- The part roofs the removable end cover of a mobile robot.
- Datum: the robot's centre in plan; x runs lengthways to this end, y sideways.
- Below: the cover's 2 mm wall, whose outside follows a 920 x 550 rectangle with 75 mm corner radii.
- Toward the middle: a fixed side panel ends at x = 354.5 on each side.
- Above: a fixed tower, 770 x 400 outside with 60 mm corner cuts. Its lower edge hangs 1 mm over this part's upper face.
- Two scanners stay on the chassis and look out above the cover: one 80 square with 12 mm corner radii at (397, 208), one 68 across at (397, -215).
- Motion: the whole cover draws off along x, without touching the scanners.
- Load: handling only. Hands meet its edges.
- 100 a year.

The cover must come off lengthways past two scanners that stay put, so closed holes round them won't do. I leave both openings open toward the robot's middle. One is 84 mm wide, with 2 mm round the square scanner. The other is 80 mm wide with a round end, 6 mm clear at the sides.

The sheet is flat 2 mm DC01, like the wall on which it is welded. It starts at x = 355.5, which leaves a 1 mm seam to the side panels. Toward the tower it runs 4 mm under the tower's wall, so the gap there can't be looked through.

The openings cost some metal. Between the square scanner and the outer corner 7 mm remains, but the weld to the wall backs it. A tongue beside the tower tapers to about 2 mm at the seam, and needs care in handling. The upper and the lower edges get a 0.3 mm break, brushed while the sheet is flat. With only the upper ones broken, the lower edges would stay sharp as cut where fingers reach under the sheet to draw off and carry the cover.

The part in build123d (millimetres):

```python
"""Cover top."""

import math
from build123d import *

EDGE_BREAK = 0.3  # on the cut edges that a hand meets
BODY_X, BODY_Y, BODY_R = 460, 275, 75
SKIN, SEAM = 2, 0.5
SEAM_HIGH_X = 355
TOWER_X = 385
TOWER_Y = 200
TOWER_CUT = 60
TOWER_LAP = 4
SCANNER_X = 397
NAV_Y = 208
GUARD_Y = 215
NAV_W = 80
FROM_LEFT = (Align.MIN, Align.CENTER)


def outline(points):
    """A flat outline through its corners."""
    with BuildSketch() as flat:
        with BuildLine():
            Polyline(*points, close=True)
        make_face()
    return flat.sketch


def octagon(inset):
    """The corners of the tower's plan, drawn in by inset, anticlockwise from the near side."""
    x, y, cut = TOWER_X - inset, TOWER_Y - inset, TOWER_CUT - inset * (2 - math.sqrt(2))
    return [(x - cut, -y), (x, cut - y), (x, y - cut), (x - cut, y), (cut - x, y), (-x, y - cut), (-x, cut - y), (cut - x, -y)]


def cut_edges(piece, at):
    """The edges round the side of a sheet, or the end of a profile, on which that point lies, over all its bends."""
    neighbours = {}
    for face in piece.faces():
        for edge in face.edges():
            neighbours.setdefault(edge, []).append(face)
    side, edges = [piece.faces().sort_by_distance(at)[0]], []
    for face in side:
        for edge in face.edges():
            other = next(f for f in neighbours[edge] if f != face)
            if face.normal_at(edge @ 0.5).dot(other.normal_at(edge @ 0.5)) < 0.99:
                edges.append(edge)
            elif other not in side:
                side.append(other)
    return edges


def brushed(blank, width, *sides):
    """A piece too long for the tumbler, with the edges broken round each side that a hand meets; a width of 0 leaves it as cut."""
    with BuildPart() as piece:
        add(blank)
        if width:
            chamfer([edge for at in sides for edge in cut_edges(piece.part, at)], width)
    return piece.part


edge = EDGE_BREAK

with BuildPart() as top:
    with BuildSketch():
        RectangleRounded(2 * BODY_X, 2 * BODY_Y, BODY_R)
        with Locations((SEAM_HIGH_X + SEAM, 0)):
            Rectangle(BODY_X, 3 * BODY_Y, align=FROM_LEFT, mode=Mode.INTERSECT)
        add(outline(octagon(TOWER_LAP)), mode=Mode.SUBTRACT)
        with Locations((SCANNER_X - NAV_W / 2, NAV_Y)):
            RectangleRounded(2 * NAV_W + 4, NAV_W + 4, 14, mode=Mode.SUBTRACT)
        with Locations((SCANNER_X - NAV_W / 2, -GUARD_Y)):
            SlotOverall(2 * NAV_W + 4, NAV_W, mode=Mode.SUBTRACT)
    extrude(amount=-SKIN)

result = brushed(top.part, edge, (SCANNER_X, 0, 0), (SCANNER_X, 0, -SKIN))  # fingers reach under the sheet too
```
